An upright servo motor drives a carriage along its rails and needs a cover on three sides. Coordinates in mm: x from the motor's axis, y across from the machine's centre line, z from the floor.

- Motor and reducer: 130 square, centred on y = -341.8, top at z = 801.5. Cables leave toward the carriage.
- Carriage plate: z = 531.5 to 556. Its tongue under the motor is 200 wide and ends at y = -420, with M5 threads in that edge at x = ±80, z = 543.75. Behind the tongue the plate's edge is at y = -268.
- A flat lid will be welded inside the top.
- The carriage passes a safety edge at y = -430; nothing may touch it, screw heads (2.75 high) included.
- People can reach it, so no sharp upright corners.
- Needed: 60 a year.

Only 10 mm lies between the tongue's edge and the safety edge, so the front has to be thin and flat. A 2 mm sheet against the tongue puts its outside at y = -422. With button heads the outermost point is -424.75, about 5 mm clear.

One DC01 blank is laser-cut and bent twice into a U, 250 mm wide. The bends have a 20 mm outside radius, which takes care of the upright corners. Inside there are 58 mm on either side of the motor and 13 mm in front of it.

The sides end at y = -269, just short of the carriage plate's edge. The back stays open for the cables, so no cut-out is needed.

The front reaches down to z = 534.5, far enough to take two 5.5 mm holes for the M5 screws. The top is at z = 872, which leaves 68 mm between motor and lid.

CAD program (FreeCAD, mm):

```python
"""Outfeed drive cover."""

import FreeCAD as App
import Part
from FreeCAD import Vector

SHEET = 2
GRIND = 0.5  # what a seat loses when it is ground after welding
CLEAR = {3: 3.4, 4: 4.5, 5: 5.5, 6: 6.6, 8: 9, 10: 11, 12: 13.5, 16: 17.5}
SILL = 120
SILL_LOW = 150
SILL_TOP = SILL_LOW + SILL
BEAM_H = 200
BEAM_TOP = SILL_TOP + BEAM_H
THICK_PLATE = 20
PAD_T = THICK_PLATE - GRIND
PAD_TOP = BEAM_TOP + PAD_T
BLOCK_H = 42
SADDLE_LOW, SADDLE_T = PAD_TOP + BLOCK_H, 25 - GRIND
SADDLE_Y = 268
SADDLE_NEAR = -420
EDGE_SCREW_Z = SADDLE_LOW + SADDLE_T / 2
EDGE_SCREWS = (-80, 80)
COVER_LOW, COVER_R = SADDLE_LOW + 3, 20
DRIVE_COVERS = {"X1": (400, -160, 810), "X2": (250, -SADDLE_Y - 1, 872)}  # width, inner edge, top


def rounded_block(width, y, z, radius):
    """A box centred on x, over spans in y and z, with its two upright edges at the low y rounded."""
    box = Part.makeBox(width, y[1] - y[0], z[1] - z[0], Vector(-width / 2, y[0], z[0]))
    edges = [
        e for e in box.Edges
        if e.BoundBox.ZLength > (z[1] - z[0]) / 2 and abs(e.CenterOfMass.y - y[0]) < 0.01
    ]
    return box.makeFillet(radius, edges)


axis = "X2"

width, inner, top = DRIVE_COVERS[axis]
face = SADDLE_NEAR - SHEET
cover = rounded_block(width, (face, inner), (COVER_LOW, top), COVER_R)
cover = cover.cut(
    rounded_block(width - 2 * SHEET, (face + SHEET, inner + 1), (COVER_LOW - 1, top + 1), COVER_R - SHEET)
)
for x in EDGE_SCREWS:
    cover = cover.cut(
        Part.makeCylinder(CLEAR[5] / 2, SHEET + 2, Vector(x, face - 1, EDGE_SCREW_Z), Vector(0, 1, 0))
    )

result = cover.removeSplitter()
Part.show(result)
```
